Trim on a toy's remote is set with one four-way key. Pressing an arm must close the switch under it, and a push in the middle must not close all four.

Heights from the board's top:
- four tactile switches, 7.7 mm from the key's centre, 90° apart; buttons 3.5 mm across, tops at 9.5, closing after 0.25 mm at 1.6 N;
- nothing on the board at the centre;
- face of the remote, underside at 8.7, outside at 9.9 round the key;
- cross-shaped opening in the face, arms 22.1 mm from end to end and 7.1 wide, corners rounded to 0.8, in line with the switches.

The key has to stay captive in the face, return level by the switches' own springs, and be felt without looking.

100,000 a year, in a bright colour.

One rigid piece rests on all four buttons and rocks, so it needs no pivot or spring of its own. Four 2 mm posts inside the arms stand on the buttons. Closing one switch takes 0.25 mm at 7.7 mm, a tilt of 1.9°.

A push in the middle would sink all four. A longer post at the centre therefore ends 0.15 mm above the board and lands before the switches' 0.25 mm is used up.

The arms measure 21.6 x 6.6 mm, 0.25 mm clear of the opening's straight sides, and rise 3.6 mm above the face. Their eight outer corners are rounded to 0.8 mm, like the opening's, and clear these by 0.35 mm. Sharp corners would clear them by only about 0.03 mm, and the key would rub or jam. A round flange of 25.6 mm under the face keeps the key in. It has 0.7 mm above it, and its edge lifts only about 0.4 mm when the key rocks.

The key is moulded in ABS for colour and true size. The arms are hollow from below, which gives the buttons room and keeps the top from sinking between the posts. Over the posts, which are 2.1 mm thick at the root and 2.6 mm at the centre under a top of 1.8 mm, shallow sink marks will show; a fine texture on the top makes them less visible. The mould parts under the flange.

The part in FreeCAD (millimetres):

```python
"""Cross key, as it lies in the remote: z = 0 is the remote's underside, and the board's top lies at PANEL_TOP."""

import math
import FreeCAD as App
import Part
from FreeCAD import Vector

DRAFT = 1  # degrees, on moulded walls
SLOPE = math.tan(math.radians(DRAFT))
SHELL = 1.8
FACE_Z = 32
CROSS_L = 21.6
CROSS_W = 6.6
CROSS_CORNER = 0.8  # as in the opening; sharp corners would rub there
CROSS_TOP = 35
CROSS_FLANGE_D, CROSS_LOW = CROSS_L + 4, FACE_Z - SHELL - 1.7
KEY_STEP = 7.7
SWITCH_H = 9.5
PANEL_TOP = 21.5

UP = Vector(0, 0, 1)


def post(d, root, tip):
    """A drafted boss, d across at its tip, which lies below its root."""
    return Part.makeCone(d / 2, d / 2 + SLOPE * (root - tip), root - tip, Vector(0, 0, tip))


def rectangle(wide, long, z):
    x, y = wide / 2, long / 2
    return Part.makePolygon([Vector(-x, -y, z), Vector(x, -y, z), Vector(x, y, z), Vector(-x, y, z), Vector(-x, -y, z)])


def rounded_rectangle(wide, long, corner, z):
    x, y = wide / 2 - corner, long / 2 - corner
    centres = [Vector(x, y, z), Vector(-x, y, z), Vector(-x, -y, z), Vector(x, -y, z)]
    outward = [Vector(0, corner, 0), Vector(-corner, 0, 0), Vector(0, -corner, 0), Vector(corner, 0, 0)]
    edges = []
    for i in range(4):
        edges.append(Part.makeCircle(corner, centres[i], UP, 90 * i, 90 * (i + 1)))
        edges.append(Part.makeLine(centres[i] + outward[i], centres[(i + 1) % 4] + outward[i]))
    return Part.Wire(edges)


def block(wide, long, root, tip):
    """A drafted rib or pocket, wide x long at its root."""
    inset = (tip - root) * math.tan(math.radians(DRAFT / 2))
    return Part.makeLoft([rectangle(wide, long, root), rectangle(wide - 2 * inset, long - 2 * inset, tip)], True, True)


def crossed(shape):
    """The shape and its copy a quarter turn on."""
    return [shape, shape.rotated(Vector(0, 0, 0), UP, 90)]


def make_cross_key():
    """It lies and rocks on its four switches; the post in its middle meets the board before all four can close."""
    # one opposite pair
    inset = (CROSS_TOP - CROSS_LOW - 1) * math.tan(math.radians(DRAFT / 2))
    arms = Part.makeLoft([
        rounded_rectangle(CROSS_L, CROSS_W, CROSS_CORNER, CROSS_LOW + 1),
        rounded_rectangle(CROSS_L - 2 * inset, CROSS_W - 2 * inset, CROSS_CORNER - inset, CROSS_TOP),
    ], True, True)
    arms = arms.makeChamfer(0.5, [e for e in arms.Edges if e.CenterOfMass.z > CROSS_TOP - 0.01])

    key = Part.makeCylinder(CROSS_FLANGE_D / 2, 1, Vector(0, 0, CROSS_LOW))
    key = key.fuse(crossed(arms)).removeSplitter()
    key = key.cut(crossed(block(CROSS_L - 2.2, CROSS_W - 2.4, CROSS_LOW, CROSS_TOP - SHELL)))

    posts = [post(2.2, CROSS_TOP - SHELL, PANEL_TOP + 0.15)]
    for x, y in [(KEY_STEP, 0), (0, KEY_STEP), (-KEY_STEP, 0), (0, -KEY_STEP)]:
        posts.append(post(2, CROSS_TOP - SHELL, PANEL_TOP + SWITCH_H).translated(Vector(x, y, 0)))
    return key.fuse(posts).removeSplitter()


result = make_cross_key()
Part.show(result)
```
